We need the upright that carries the front of a robot cart's welded cabinet frame. Take the top of the steel chassis plate as zero. The post stands on it and is welded there. At 719.7 mm its centre line meets that of a roof rail, a 30 mm square tube with 2 mm walls, which climbs backward at 40° above level. Cross tubes of the same section are welded to its inner face, centred at 125, 235, 425 and 535 mm.

Side panels are screwed on through sleeves 12 mm across, running side to side at 185 and 650 mm. The front cover is held on standoffs, which screw into threaded sleeves 10 mm across, running front to back at 150, 410 and 610 mm. All sleeves are 30 mm long and welded in flush.

The robot arm above puts up to 600 N down each post, and 60 N m of front-to-back bending. There is one at each side of the cart: 400 a year.

The post has to meet a 30 mm rail corner to corner and take flush 30 mm sleeves, so it is the same 30 × 30 × 2 mm square tube in S235. Flat faces make the cross tubes simple butt welds.

It is sawn square at the foot. The rail turns off by 50° from upright, so the top is mitred at half of that, 25°, and both cut faces match.

The sleeve holes go through both walls, with 0.2 mm of play: 12.2 mm side to side and 10.2 mm front to back. Because they pass right through on the centre line, one part serves left and right.

The front-to-back holes weaken the walls that bend most. Without counting the welded sleeves, about 1330 mm³ of section modulus is left, so 60 N m gives 45 MPa. The 600 N adds about 3 MPa. S235 yields at 235 MPa, so stiffness and welding set the tube, not strength.

The model, in build123d:

```python
"""Front post."""

import math
from functools import cache
from typing import NamedTuple
from build123d import *

CHASSIS_Z = 140
CHASSIS_T = 10
HALF_W = 200
PANEL_T = 10
FRONT_X = 312
TOP_Z = 1038
ALCOVE_X = -122
SILL_Z = 612
COVER_T = 3
HANDLE_BOLTS_X = (-86, -14)
TUBE = 30
TUBE_WALL = 2
BOSS_L = 18
STANDOFF_L = 40
FLOOR_Z = CHASSIS_Z + CHASSIS_T
FRAME_Y = HALF_W - PANEL_T - BOSS_L - TUBE / 2
FRONT_POST_X = FRONT_X - COVER_T - STANDOFF_L - TUBE / 2
REAR_POST_X = ALCOVE_X + COVER_T + BOSS_L + TUBE / 2
END_POST_Y = 130
RAIL_Z = TOP_Z - COVER_T - STANDOFF_L - TUBE / 2
CROSS_L = 2 * FRAME_Y - TUBE
SHELF_SCREW_Y = 100
PANEL_BOSS_Z, END_BOSS_Z, FRONT_SCREW_Z, LINER_BOSS_Z, RACK_BOLT_Z = (335, 800), (250, 560), (300, 560, 760), 740, 944
TOP_BOSS_X = (-50, 2)
TOP_SCREW_X = (60, 100)
TUBE_SLEEVE_D = 12
THREADED_SLEEVE_D = 10
SEAT_T = 12
SHOULDER_AT, BASE_LEAN, SEAT_DROP = (400, 0, 1148), 40, 280
SHOULDER = Location(SHOULDER_AT, (0, BASE_LEAN, 0))


def facing(at, way, x=None):
    """A place whose z axis looks along way."""
    return Plane(at, x or ((0, 1, 0) if abs(Vector(way).X) > 0.99 else Vector(1, 0, 0) - Vector(way) * Vector(way).X), way).location


X, Y, Z = Vector(1, 0, 0), Vector(0, 1, 0), Vector(0, 0, 1)
POINT = math.tan(math.radians(20))  # of a carbide drill


class Bore(NamedTuple):
    """A hole from "at" along "way": drilled d by depth, then tapped, counterbored, countersunk or reamed."""
    at: Vector
    way: Vector
    d: float
    depth: float
    blind: bool = False
    tap: float = 0
    tap_depth: float = 0
    pitch: float = 0
    sink_d: float = 0
    sink: float = 0
    cone: float = 0
    ream: bool = False
    draft: float = 0


def plain(points, way, d, depth, **more):
    return [Bore(Vector(p), Vector(way), d, depth, **more) for p in points]


@cache
def hole_shape(d, depth, blind, tap, tap_depth, pitch, sink_d, sink, cone, ream, draft):
    r = d / 2
    mouth = ([(tap / 2, 0), (tap / 2, tap_depth), (r, tap_depth)] if tap else [(sink_d / 2 + sink * math.tan(math.radians(draft)), 0), (sink_d / 2, sink), (r, sink)] if sink
             else [(cone / 2, 0), (r, cone / 2 - r)] if cone else [(r, 0)])
    end = [(r, depth), (0, depth + r * POINT * blind)]
    if tap and not blind:
        mouth, end = mouth[:2], end[1:]
    return Solid.revolve(Face(Wire.make_polygon([(x, 0, z) for x, z in [(0, 0), *mouth, *end]])), 360, Axis.Z)


def drill(holes):
    """Takes the holes out of the part that is being built."""
    add([facing(h.at, h.way) * hole_shape(*h[2:]) for h in holes], mode=Mode.SUBTRACT)


LEAN = math.radians(BASE_LEAN)
SLOPE_DROP = SEAT_DROP + SEAT_T + TUBE / 2
KNEE = (FRONT_POST_X - SHOULDER_AT[0] + SLOPE_DROP * math.sin(LEAN)) / math.cos(LEAN)  # along the slope, where it meets the front post
CREST = (SHOULDER_AT[2] - SLOPE_DROP * math.cos(LEAN) - RAIL_Z) / math.sin(LEAN)  # and the top rail
RAIL_X = REAR_POST_X - TUBE / 2
TUBE_R = 3


def across(heights, way, sleeve=TUBE_SLEEVE_D):
    """Holes through both walls, for welded sleeves that keep the screws from crushing the tube."""
    return plain([Z * z - way * TUBE / 2 for z in heights], way, sleeve + 0.2, TUBE)


def above_floor(*heights):
    return [z - FLOOR_Z for z in heights]


def along_rail(*places):
    return [x - RAIL_X for x in places]


PLAIN, THREADED = "Tube sleeve", "Threaded sleeve"
TUBES = {
    "Front post": ((SHOULDER * Pos(KNEE, 0, -SLOPE_DROP)).position.Z - FLOOR_Z, 0, (90 - BASE_LEAN) / 2, {PLAIN: across(above_floor(*PANEL_BOSS_Z), Y), THREADED: across(above_floor(*FRONT_SCREW_Z), X, THREADED_SLEEVE_D)}),
    "Slope rail": (KNEE - CREST, (BASE_LEAN - 90) / 2, BASE_LEAN / 2, {}),
    "Top rail": ((SHOULDER * Pos(CREST, 0, -SLOPE_DROP)).position.X - RAIL_X, 0, BASE_LEAN / 2,
                 {PLAIN: across(along_rail(*TOP_BOSS_X, *TOP_SCREW_X), X) + across(along_rail(*HANDLE_BOLTS_X), Y)}),
    "Rear post": (RAIL_Z - TUBE / 2 - FLOOR_Z, 0, 0, {PLAIN: across(above_floor(*PANEL_BOSS_Z), Y) + across(above_floor(LINER_BOSS_Z, RACK_BOLT_Z), X)}),
    "End post": (SILL_Z - COVER_T - FLOOR_Z, 0, 0, {PLAIN: across(above_floor(*END_BOSS_Z), X)}),
    "Sill tube": (2 * END_POST_Y - TUBE, 0, 0, {}),
    "Cross tube": (CROSS_L, 0, 0, {THREADED: across([CROSS_L / 2 - SHELF_SCREW_Y, CROSS_L / 2 + SHELF_SCREW_Y], X, THREADED_SLEEVE_D)}),
}


def tube_holes(name):
    return [h for holes in TUBES[name][3].values() for h in holes]


@cache
def make_tube(name):
    (length, start, end, _), holes = TUBES[name], tube_holes(name)
    with BuildPart() as tube:
        with BuildSketch(Plane.XY.offset(-TUBE)):
            RectangleRounded(TUBE, TUBE, TUBE_R)
            RectangleRounded(TUBE - 2 * TUBE_WALL, TUBE - 2 * TUBE_WALL, TUBE_R - TUBE_WALL, mode=Mode.SUBTRACT)
        extrude(amount=length + 2 * TUBE)
        split(bisect_by=Plane(Location((0, 0, 0), (0, -start, 0))), keep=Keep.TOP)
        split(bisect_by=Plane(Location((0, 0, length), (0, -end, 0))), keep=Keep.BOTTOM)
        if holes:
            drill(holes)
    return tube.part


result = make_tube('Front post')
```
